This part carries the four wheels of a hand-pushed pipe scanner under its housing. Datum: the middle of the housing's flat underside; x runs along the pipe, y across it.

- Housing: two 4 mm dowels project 6 mm at x = ±12.5, y = 0. Two M4 threads lie at x = 0, y = ±7.
- Two ground axles, 4.99 mm across, run along x at y = ±27, 8.44 mm below the datum. They must not rock.
- On each axle, spacers 6.8 mm across bear on this part's ends at x = ±16.
- Each wheel carries up to 100 N, 27.5 mm from the middle.
- The smallest pipe's crown comes 18.5 mm below the datum and may carry a weld cap 3 mm high. Keep 1 mm clear of it.
- Outdoors, with gel and grinding dust.
- Light, as it hangs on the pipe; 60 a year.

Wheel alignment depends on two parallel bores and a flat seat, so I mill one block from 6061-T6 bar, anodise it black and ream the bores.

The block is 32 mm long, to meet the spacers, and 64 mm wide, which leaves 2.5 mm outside each bore. Each bore is 5 mm and runs the full 32 mm. The 200 N on an axle is then only 200 / (5 × 32) = 1.3 MPa on average.

A height of 13 mm leaves 2 mm of metal under the bores and 5.5 mm above the smallest pipe, so the 3 mm cap passes with 2.5 mm to spare.

Dowel holes of 4.02 mm locate the block. Two M4 screws go up from below, with their heads sunk in 8 mm counterbores 4.5 mm deep, out of the weld's way.

Between screws and axles, two pockets of 26 × 9 mm save weight. They open toward the housing and keep a 2 mm floor, so dirt can't collect from below.

CAD program (CadQuery, mm):

```python
"""Centre frame. Origin: the middle of its underside."""

from math import sqrt
import cadquery as cq

PIPE_D = 273
PIPE_R = PIPE_D / 2
CLEAR = {2.5: 2.7, 3: 3.4, 4: 4.3, 5: 5.3}
BEARING_ID = 5
HOUSING_Z = 20
POCKET_R = 3.5
DOWEL_SLIP = 4.02
FRAME_DOWELS = [(-12.5, 0), (12.5, 0)]
FRAME_SCREWS = [(0, -7), (0, 7)]
FRAME_L, FRAME_W, FRAME_H, FRAME_R = 32, 64, 13, 2
FRAME_POCKET_Y, FRAME_POCKET_L, FRAME_POCKET_W, FRAME_FLOOR = 17.5, 26, 9, 2
FRAME_CBORE_D, FRAME_CBORE_H = 8, 4.5
WHEEL_D = 28
WHEEL_Y = 27
WHEEL_Z = sqrt((PIPE_R + WHEEL_D / 2) ** 2 - WHEEL_Y**2) - PIPE_R
FRAME_AXLE_Z = WHEEL_Z - HOUSING_Z + FRAME_H
ON_BASE = (True, True, False)

pockets = (
    cq.Workplane("XY", origin=(0, 0, FRAME_FLOOR))
    .rarray(1, 2 * FRAME_POCKET_Y, 1, 2)
    .box(FRAME_POCKET_L, FRAME_POCKET_W, FRAME_H, centered=ON_BASE)
    .edges("|Z")
    .fillet(POCKET_R)
)

axles = (
    cq.Workplane("YZ")
    .pushPoints([(-WHEEL_Y, FRAME_AXLE_Z), (WHEEL_Y, FRAME_AXLE_Z)])
    .circle(BEARING_ID / 2)
    .extrude(FRAME_L, both=True)
)

frame = (
    cq.Workplane("XY")
    .box(FRAME_L, FRAME_W, FRAME_H, centered=ON_BASE)
    .edges("|Z")
    .fillet(FRAME_R)
    .cut(pockets)
    .faces("<Z")
    .workplane(origin=(0, 0, 0))
    .pushPoints(FRAME_DOWELS)
    .hole(DOWEL_SLIP)
    .faces("<Z")
    .workplane(origin=(0, 0, 0))
    .pushPoints(FRAME_SCREWS)
    .cboreHole(CLEAR[4], FRAME_CBORE_D, FRAME_CBORE_H)
    .cut(axles)
)

result = frame
```
